A pipette's volume wheel needs a detent that the fingers can feel, and this small part is what rides on the wheel. The wheel has ten radial V-grooves, 0.55 mm deep with flanks at 30° to its face, centred 9.8 mm from its axis. The part slides in a blind pocket facing the wheel, 0.9 mm above it. The pocket is 2.74 mm across at its mouth, narrows by 0.95° a side and is 11.5 mm deep; its end, 2.36 mm across, grips the spring's last coil. A coil spring of 0.3 mm wire, 2.4 mm outside and 7 mm long when fitted, pushes from the pocket's end with about 2 N. The housing is lowered over the wheel by hand with the pocket facing down, and nothing may fall out. The part slides dry through thousands of clicks on glass-filled plastic; 20,000 are needed each year.

The part has to ride over grooves in both directions, so its nose is a half ball of 1.25 mm radius. It touches both flanks of a groove and lifts 0.36 mm to pass. With 1.9 N from the spring, the torque is 1.9 × tan 30° × 9.8, or 11 N mm before friction, and nearer 20 with it: easy to turn and easy to feel.

Behind the nose the body is 4.5 mm long and tapers slightly, like the pocket, so it keeps about 0.1 mm of room all round and stays upright.

To keep it from falling out during assembly, a stem of 1.84 mm enters the spring's 1.8 mm bore and grips the end coil. A tapered end leads it in.

Acetal slides dry on the wheel. The mould parts where the ball meets the body, so the flash stays off the part of the nose that rubs.

The part in FreeCAD (millimetres):

```python
"""Click pin. Its stem is tight in the spring's end coil, so that both hang in the guide, the housing with the pocket, until it is fitted"""

from math import radians, sin
import FreeCAD as App
import Part
from FreeCAD import Vector

WHEELS_Z = 131
GUIDE_Z = 151.5
WHEEL_PITCH = 4.4
TOP_WHEEL_H = 6.4
CLICK_D = 2.5
CLICK_L = 4.5
DIMPLE = 0.55
CLICK_POCKET = 11.5
TOP_WHEEL_Z = WHEELS_Z + 3 * WHEEL_PITCH
CLICK_Z = TOP_WHEEL_Z + TOP_WHEEL_H - DIMPLE + CLICK_D / 2 / sin(radians(60))
CLICK_SPRING = (0.3, 2.4, 10, 9.5, GUIDE_Z + CLICK_POCKET - CLICK_Z - CLICK_L)

r, stem = CLICK_D / 2, CLICK_SPRING[1] / 2 - CLICK_SPRING[0] + 0.02
mid = r * sin(radians(45))

tip = Part.Arc(Vector(0, 0, -r), Vector(mid, 0, -mid), Vector(r, 0, 0)).toShape()
outline = Part.makePolygon([
    Vector(r, 0, 0),
    Vector(r - 0.05, 0, CLICK_L),
    Vector(stem, 0, CLICK_L),
    Vector(stem, 0, CLICK_L + 0.7),
    Vector(stem - 0.25, 0, CLICK_L + 1.3),
    Vector(0, 0, CLICK_L + 1.3),
    Vector(0, 0, -r),
])
profile = Part.Face(Part.Wire([tip] + outline.Edges))

result = profile.revolve(Vector(0, 0, 0), Vector(0, 0, 1), 360)
Part.show(result)
```
